- Top plate of a lifting, turning driverless vehicle. Carries 300 kg, of which 240 kg may lie spread over it.
- Datum: turning axis; x across, y along.
- Below: a gear ring, flat from 232 to 268 mm diameter, with eight M8 threads on a 250 mm circle from 22.5°, and 6 mm dowels at (±125, 0), standing up 6 mm.
- Above: a 2 mm mat, and a stand held by M5 screws at eight points on a 360 mm circle from 22.5° and M6 screws at (±142, ±142).
- A camera looks up through the middle. A nut at (−12, 66) below must be reachable with a socket.
- A sensor below looks for an M5 screw's head at radius 174 mm, −80°.
- A 104 × 68 mm nameplate at (0, 284) must lie below the surface.
- The body is 530 × 742 mm; the plate should stay within it when straight, and within a 760 mm circle when turning.
- 200 a year; keep it light.

I want a large flat area that still turns within the circle. A plate of 512 × 710 mm with square corners would sweep 875 mm; corners of 198 mm radius bring that down to 731 mm.

The plate is 10 mm 6061-T6, laser-cut, then milled along the edge. With 240 kg spread evenly, about 750 N lies on each end's 221 mm overhang beyond the gear ring. Even if only a strip as wide as the ring, 268 mm, held it up, the end would sink by about 0.7 mm. Steel would be stiffer but weigh 15 kg more.

A 210 mm hole serves both camera and socket. The M8 screws are countersunk, so nothing stands above the face. One dowel enters a reamed hole, the other a slot 8 mm long that points at the first; it fixes the angle without asking for an exact 250 mm distance.

The stand's holes are tapped through the full 10 mm, as is the one for the sensor's screw. The nameplate lies in a pocket of 120 × 78 mm, 2.5 mm deep. Both faces have a 0.5 mm chamfer against cuts.

CAD program (build123d, mm):

```python
"""Lift plate."""

import math
from build123d import *

EDGE_BREAK = 0.5
DOWEL_SLOT_L = 8
DOWEL_SLOT_W = 6.03
HOME_R = 174
HOME_ANGLE = -80
PLATE_PCD = 250
PLATE_W = 512
PLATE_L = 710
PLATE_R = 198
PLATE_T = 10
LABEL_AT = (0, 284)
LABEL_RECESS = (120, 78)
LABEL_R = 4.5
LABEL_DEPTH = 2.5
ADAPTER_PCD = 360
ADAPTER_SQUARE = 284
CLEAR = {3: 3.4, 4: 4.5, 5: 5.5, 6: 6.6, 8: 9}
CUT = Mode.SUBTRACT


def polar(radius, angle, about=(0, 0)):
    return about[0] + radius * math.cos(math.radians(angle)), about[1] + radius * math.sin(math.radians(angle))


def ring(pcd, count, start=0, about=(0, 0)):
    return [polar(pcd / 2, start + 360 * k / count, about) for k in range(count)]


def corners(width, length, about=(0, 0)):
    return [(about[0] + i * width / 2, about[1] + j * length / 2) for i in (1, -1) for j in (-1, 1)]


def spots(points, z, frame=Location()):
    return [frame * Pos(x, y, z) for x, y in points]


HOME_AT = polar(HOME_R, HOME_ANGLE)
PLATE_DOWELS = ring(PLATE_PCD, 2)
ADAPTER_CIRCLE, ADAPTER_CORNERS = ring(ADAPTER_PCD, 8, 22.5), corners(ADAPTER_SQUARE, ADAPTER_SQUARE)


def rod(d, z0, z1, points=((0, 0),), plane=Plane.XY, mode=Mode.ADD):
    with BuildSketch(plane.offset(z0)) as sketch:
        with Locations(*points):
            Circle(d / 2)
    extrude(sketch.sketch, amount=z1 - z0, dir=plane.z_dir, mode=mode)


def holes(d, z0, z1, points=((0, 0),), plane=Plane.XY):
    rod(d, z0, z1, points, plane, CUT)


def pad(width, length, z0, z1, points=((0, 0),), radius=0, plane=Plane.XY, mode=Mode.ADD):
    with BuildSketch(plane.offset(z0)) as sketch:
        with Locations(*points):
            RectangleRounded(width, length, radius) if radius else Rectangle(width, length)
    extrude(sketch.sketch, amount=z1 - z0, dir=plane.z_dir, mode=mode)


def countersinks(size, places, depth):
    """For ISO 10642 heads."""
    with Locations(*places):
        CounterSinkHole(CLEAR[size] / 2, 1.12 * size, depth, 90)


def dowel_seats(dowels, thickness, slot_depth=None):
    """A reamed hole locates on the first dowel. A slot, in line with the two, clocks on the second and takes up the scatter of their distance."""
    first, second = dowels
    holes(6, 0, thickness, [first])
    with BuildSketch() as slot:
        with Locations(second):
            SlotOverall(DOWEL_SLOT_L, DOWEL_SLOT_W, rotation=math.degrees(math.atan2(second[1] - first[1], second[0] - first[0])))
    extrude(slot.sketch, amount=slot_depth or thickness, mode=CUT)


def break_edges(plate):
    """Chamfers a plate's outline and cut-outs on both faces."""
    levels = plate.edges().group_by(Axis.Z)
    chamfer(levels[0] + levels[-1], EDGE_BREAK)


with BuildPart() as plate:
    pad(PLATE_W, PLATE_L, 0, PLATE_T, radius=PLATE_R)
    holes(210, 0, PLATE_T)  # a socket reaches the nut on the ball screw's end
    break_edges(plate)
    countersinks(8, spots(ring(PLATE_PCD, 8, 22.5), PLATE_T), PLATE_T)
    dowel_seats(PLATE_DOWELS, PLATE_T)
    holes(6, 0, PLATE_T, ADAPTER_CORNERS)
    holes(5, 0, PLATE_T, ADAPTER_CIRCLE + [HOME_AT])
    pad(*LABEL_RECESS, PLATE_T - LABEL_DEPTH, PLATE_T, [LABEL_AT], LABEL_R, mode=CUT)

result = plate.part
```
